This is the core of a 50 mm three-jaw chuck on a reversing rotary axis, 2,000 a year; it guides the jaws and carries the ring that drives them. Measured from its rear face, it fits a spindle nose with a 14.98 mm register 7 mm long, holding a V-groove 0.8 mm deep at 3.4 mm, then an M14 x 1 thread from 8.5 to 17 mm. The drive ring has a 28 mm bore, turns by hand between 7.95 and 19.45 mm, and must not slide off rearward; its back is sunk 0.6 mm round the bore, out to 40 mm across, which leaves room for a circlip. Three jaws at 120 degrees, 10 mm wide, have side grooves 7 mm high from 22 mm up, leaving a web 7 mm thick, and teeth that hang down to 17.9 mm; their inner tips move between radius 2 and 16.5 mm. Each jaw's grooves are ground to the ribs of its own slot, with 0.015 mm of play. A pupil may put 11.5 N m on the ring, against a lever with a 4.9 mm tip in this part, which loads each jaw with about 1,050 N. The drive's torque is 1.35 N m.

Sliding jaws and 1,050 N on each call for a hard surface on a tough core, so I use 42CrMo4. It is turned and slotted, its head is induction hardened, and hub, register and ribs are ground.

The rear hub, 27.98 mm across, is the ring's bearing with 0.02 mm of play. A circlip groove keeps the ring on. The head is 50 mm across and 11 mm thick.

Each slot is 10.2 mm wide with two ribs, 1.6 mm proud and 7 mm high, that fill the jaw's grooves. Its floor at 17.2 mm clears the teeth by 0.7 mm and stays just above the thread.

Reversing could unscrew the body, so an M4 hole at 3.5 mm lets a cone-point screw push on the V-groove's front flank and pull the body onto its seat. Three lever holes, 8 mm deep, lie between the slots where the metal is solid. One, two and three dots mark which jaw belongs where.

CAD program (CadQuery, mm):

```python
"""Chuck body."""

import math
import cadquery as cq

LEAD_IN = 0.5
CLOSE_PLAY = 0.02
REGISTER_D, REGISTER_L = 15, 7
NOSE_THREAD = 14
CHUCK_D, CHUCK_BACK, CHUCK_FACE, CHUCK_BORE, CHUCK_ROUND, HUB_D = 50, 19.5, 30.5, 16, 0.8, 28
CHUCK_REGISTER_L, CHUCK_THREAD_END = REGISTER_L + 0.5, 17
LOCK_SCREW = 4
LOCK_SCREW_AT = 3.5
LOCK_SCREW_ANGLE = 300
LEVER_HOLE, LEVER_CSK = 5, 6.2
JAWS, SLOT_W, RIB_GAP, RIB_Z, RIB_H, RIB_EDGE = 3, 10.2, 7, 22, 7, 0.2
LEVER_HOLE_DEEP, SLOT_FLOOR = 8, 17.2
DOT_D, DOT_DEEP, DOT_PITCH, SLOT_DOTS_R = 1.5, 0.3, 2.2, 11  # one, two and three dots pair each jaw with its slot
CLIP_GROOVE = 26.6
CLIP_SLOT = 1.6
SCROLL_L = 11.5
SCROLL_PLAY = 0.05
SCROLL_RINGS, SCROLL_STEP = (45, 41), 0.3  # the drive ring's back sinks in two steps, which makes room for the circlip


def polar(radius, angle):
    return radius * math.cos(math.radians(angle)), radius * math.sin(math.radians(angle))


SCROLL_RECESS = len(SCROLL_RINGS) * SCROLL_STEP
SCROLL_Z = CHUCK_BACK - SCROLL_PLAY - SCROLL_L
CLIP_GROOVE_Z = SCROLL_Z + SCROLL_RECESS - CLIP_SLOT
JAW_ANGLES = [k * 360 / JAWS for k in range(JAWS)]
BODY_HOLE_ANGLES = [angle + 180 / JAWS for angle in JAW_ANGLES]


def dots(number):
    """The places of a row of so many dots, about its middle."""
    return [(k - (number - 1) / 2) * DOT_PITCH for k in range(number)]


def radial(angle, radius, z):
    """On a round piece's side, looking outward."""
    return cq.Workplane(cq.Plane(origin=(*polar(radius, angle), z), xDir=(0, 0, 1), normal=(*polar(1, angle), 0)))


HUB_R = (HUB_D - CLOSE_PLAY) / 2
CHUCK_PROFILE = [(HUB_R - LEAD_IN, 0), (HUB_R, LEAD_IN), (HUB_R, CHUCK_BACK), (CHUCK_D / 2, CHUCK_BACK), (CHUCK_D / 2, CHUCK_FACE)]
CHUCK_BORE_PROFILE = [(REGISTER_D / 2 + LEAD_IN, 0), (REGISTER_D / 2, LEAD_IN), (REGISTER_D / 2, CHUCK_REGISTER_L), (NOSE_THREAD / 2, CHUCK_REGISTER_L),
                      (NOSE_THREAD / 2, CHUCK_THREAD_END), (CHUCK_BORE / 2, CHUCK_THREAD_END), (CHUCK_BORE / 2, CHUCK_FACE)]

ribs = (
    cq.Workplane("YZ")
    .pushPoints([(side * (SLOT_W + RIB_GAP) / 2, RIB_Z + RIB_H / 2) for side in (-1, 1)])
    .rect(SLOT_W, RIB_H)
    .extrude(CHUCK_D)
    .edges("|X")
    .chamfer(RIB_EDGE)
)
slot = (
    cq.Workplane("YZ")
    .center(0, SLOT_FLOOR + CHUCK_FACE / 2)
    .rect(SLOT_W, CHUCK_FACE)
    .extrude(CHUCK_D)
    .cut(ribs)
)
clip_groove = (
    cq.Workplane("XY", origin=(0, 0, CLIP_GROOVE_Z))
    .circle(HUB_D)
    .circle(CLIP_GROOVE / 2)
    .extrude(CLIP_SLOT)
)

body = (
    cq.Workplane("XZ")
    .polyline(CHUCK_PROFILE + CHUCK_BORE_PROFILE[::-1])
    .close()
    .revolve(360, (0, 0), (0, 1))
    .faces(">Z")
    .edges(cq.selectors.RadiusNthSelector(-1))
    .fillet(CHUCK_ROUND)
    .cut(clip_groove)
)
for angle in JAW_ANGLES:  # a slot with two guide ribs for each jaw
    body = body.cut(slot.rotate((0, 0, 0), (0, 0, 1), angle))
for number, angle in enumerate(JAW_ANGLES, 1):
    floor = cq.Workplane(cq.Plane(origin=(0, 0, SLOT_FLOOR), xDir=(*polar(1, angle), 0), normal=(0, 0, 1)))
    body = body.copyWorkplane(floor).pushPoints([(SLOT_DOTS_R, v) for v in dots(number)]).hole(DOT_D, DOT_DEEP)
for angle in BODY_HOLE_ANGLES:
    side = radial(angle, CHUCK_D / 2, (CHUCK_BACK + CHUCK_FACE) / 2)
    body = body.copyWorkplane(side).pushPoints([(0, 0)]).cskHole(LEVER_HOLE, LEVER_CSK, 90, LEVER_HOLE_DEEP)
body = (
    body.copyWorkplane(radial(LOCK_SCREW_ANGLE, HUB_D / 2, LOCK_SCREW_AT))
    .pushPoints([(0, 0)])
    .hole(LOCK_SCREW, HUB_D / 2 - REGISTER_D / 4)
)

result = body
```
